Under a mower's 4 mm sheet deck, something must stop a 14 kg single-cylinder engine from rocking on the plate at its running speed of 3,000 rpm. Taking the crankshaft's axis and the deck's underside as datum, the side skirts' inner faces are 293 mm to left and right with a 4 mm inside fold radius, the engine's front bolt heads end 93 mm ahead, and two lengthwise angles, 33 mm deep with inner faces 72 mm from the centreline, end 103.5 mm ahead and need a face to join. Spinning blade-bolt ends pass 51 mm below the underside; the yearly need is 500, for outdoor use.

Rocking bends the deck plate, so I add depth where the plate has none. A strip of deck 100 mm wide has a second moment of 100 x 4³ / 12 = 533 mm⁴. A 3 mm plate on edge, 40 mm deep, has 3 x 40³ / 12 = 16,000 mm⁴, thirty times as much, before counting the deck it is welded to. Whether the engine then rocks safely above 50 Hz is to be tested.

The depth has two limits. It must exceed 33 mm so that the angles' ends land fully on its face, and it must stay above the spinning bolt ends. At 40 mm it leaves 11 mm there.

It runs the whole way from skirt to skirt, 585.4 mm, with 0.3 mm at each end for welding and 6 mm corners that clear the folds. The depth is constant, so it is a plain laser-cut S235 strip, welded in and coated with the deck.

The part in build123d (millimetres):

```python
"""Engine beam. Origin on the deck's underside, in the middle of the beam's length and thickness, 105 mm ahead of the crankshaft's axis; the front is +x."""

from build123d import *

DECK_T = 4
DECK_W = 594
CROSS_T = 3
CROSS_CORNER = 6
WELD_GAP = 0.3
BEAM_H = 40


def across(x):
    """Upright plane at x, drawn in y and z; its normal is +x."""
    return Plane.YZ.offset(x)


def outline(points, plane=Plane.XY):
    """Sketch of a polygon; a third number rounds that corner."""
    face = Face(Wire.make_polygon([p[:2] for p in points]))
    for x, y, r in (p for p in points if len(p) == 3):
        face = face.fillet_2d(r, [face.vertices().sort_by_distance((x, y, 0))[0]])
    return plane * face


def prism(points, plane, amount, mode=Mode.ADD):
    extrude(outline(points, plane), amount, dir=plane.z_dir, mode=mode)


end = DECK_W / 2 - DECK_T - WELD_GAP
half = [(end - CROSS_CORNER, 0), (end, -CROSS_CORNER), (end, -BEAM_H)]
with BuildPart() as beam:
    prism(half + [(-y, z) for y, z in half[::-1]], across(-CROSS_T / 2), CROSS_T)

result = beam.part
```
